One receiver aerial of a small quadcopter has to point up and outward beside a spinning propeller. Positions are (outward, toward the tail, up) in mm, from the foot of the body post that carries this piece.

- The post is 6 across, with a narrower waist, and 28 high between floor and roof. The roof is 2 thick, ends 3.5 outboard of the post, and has a 3.2 hole at (0, 9).
- The propeller's axis is at (77.5, -1.5). Its blades reach 63.5 from it and up to 24 high. Keep at least 4 away.
- The aerial comes in a tube of 3 or 4, with a thin lead that continues into the body.
- An arm screw at (12.7, 11.1) is driven from above and must stay reachable.
- A hand may press on the aerial's end with 50 N.
- It must not turn on the post.
- 300 a year.

Hands, a screwdriver's path and a propeller compete for the same corner, so the holder is soft. A TPU tube bends aside for the key and gives way under a hand, where a rigid one could snap.

A sleeve with a 5.9 bore pushes over the 6 post and grips it. Friction alone might let it turn into the blades, so a 3 mm peg enters the roof's hole, 9 from the post.

A 4 mm rib carries the tube, which is 6 across. It rises at 45° and swings 25° toward the tail. Its mouth ends level with the roof's top, and the tube passes about 5 from the blades.

The bore steps from 3.7 to 2.8 to 2. Either aerial tube is squeezed and stops on a shoulder, and the lead goes on through the rib. The steps are drilled after moulding, which spares the mould a slanted core.

CAD program (build123d, mm):

```python
"""Right aerial holder."""

import math
from build123d import *

TOP_T = 2
POST_L = 28
POST_D = 6
LEAD_IN = 0.4
DRAFT = 1
SLEEVE_D, SLEEVE_BORE = 8.5, POST_D - 0.1  # a sleeve is pushed over the post's collars with about 30 N
AERIAL_MOUTH, AERIAL_SWEEP, AERIAL_RISE = (10.3, 13, POST_L + TOP_T), 25, 45  # 5 clear of the 127 propeller's blades, which sweep up to z = 24
AERIAL_D, DRILL_POINT = 6, 118
AERIAL_STEPS = [(3.7, 8), (2.8, 15), (2, 22)]  # bore, depth: it grips a 4 or a 3 aerial tube, each on a shoulder, and passes the lead
AERIAL_RIB, AERIAL_RIB_T, AERIAL_BLEND = [(0, 5, 0), (3, 5, 0), (13.9, 19, 6), (14, POST_L, 0), (0, POST_L, 0)], 4, 0.6
AERIAL_KEY_Y, AERIAL_KEY_D = 9, 3  # a peg in the roof's hole keeps the tube from turning into the propeller


def outline(corners):
    """A face through corners (x, y, radius)."""
    with BuildSketch() as face:
        with BuildLine():
            FilletPolyline([c[:2] for c in corners], radius=[c[2] for c in corners], close=True)
        make_face()
    return face.sketch


def flipped(corners):
    return [(-c[0], *c[1:]) for c in reversed(corners)]


def whole(half):
    """The right half's corners, then the left half's."""
    return half + flipped([c for c in half if c[0]])


def sleeve_bore():
    """The way of a post through a sleeve, with a lead-in at the foot. It grips, so it has no draft."""
    r = SLEEVE_BORE / 2
    with BuildPart() as bore:
        with BuildSketch(Plane.XZ):
            Polygon((0, 0), (r + LEAD_IN, 0), (r, LEAD_IN), (r, POST_L), (0, POST_L), align=None)
        revolve(axis=Axis.Z)
    return bore.part


def aerial_mouth():
    """Square to the right holder's tube, at the middle of its mouth; z points outward."""
    swing, rise = math.radians(AERIAL_SWEEP), math.radians(AERIAL_RISE)
    return Plane(AERIAL_MOUTH, z_dir=(math.cos(swing) * math.cos(rise), math.sin(swing) * math.cos(rise), math.sin(rise)))


def aerial_bore():
    """The drilled steps of the tube, about the z axis of its mouth."""
    point = lambda d: d / 2 / math.tan(math.radians(DRILL_POINT / 2))
    with BuildPart() as bore:
        for d, depth in AERIAL_STEPS:
            with BuildSketch(Plane.XZ):
                Polygon((0, -depth - point(d)), (d / 2, -depth), (d / 2, AERIAL_D), (0, AERIAL_D), align=None)
            revolve(axis=Axis.Z)
    return bore.part


def aerial_blank():
    """The right holder as moulded: a sleeve on the post, with a rib that carries the slanted tube and the peg."""
    mouth, lean = aerial_mouth(), POST_L * math.tan(math.radians(DRAFT / 2))
    with BuildPart() as holder:
        with BuildSketch(Plane.XZ):
            Polygon(*whole([(AERIAL_RIB_T / 2 - lean, 0), (AERIAL_RIB_T / 2, POST_L)]), align=None)
        extrude(amount=POST_L, both=True)
        extrude(Plane.YZ * outline(AERIAL_RIB), AERIAL_RIB_T, both=True, mode=Mode.INTERSECT)
        with BuildSketch(mouth.offset(AERIAL_D)):
            Circle(AERIAL_D / 2)
        tube = extrude(amount=-POST_L, mode=Mode.PRIVATE)
        add(tube.split(Plane.XY.offset(AERIAL_MOUTH[2]), Keep.BOTTOM).split(Plane.YZ, Keep.TOP))
        fillet([e for face in holder.faces() for wire in face.inner_wires() for e in wire.edges()], AERIAL_BLEND)
        Cone(SLEEVE_D / 2 - lean / 2, SLEEVE_D / 2 + lean / 2, POST_L, align=(Align.CENTER, Align.CENTER, Align.MIN))
        with Locations((0, AERIAL_KEY_Y, POST_L)):
            Cylinder(AERIAL_KEY_D / 2, TOP_T, align=(Align.CENTER, Align.CENTER, Align.MIN))
        chamfer(holder.edges().filter_by(GeomType.CIRCLE).group_by(Axis.Z)[-1], LEAD_IN)
        add(sleeve_bore(), mode=Mode.SUBTRACT)
    return holder.part


with BuildPart() as holder:
    add(aerial_blank())
    add(aerial_mouth() * aerial_bore(), mode=Mode.SUBTRACT)

result = holder.part
```
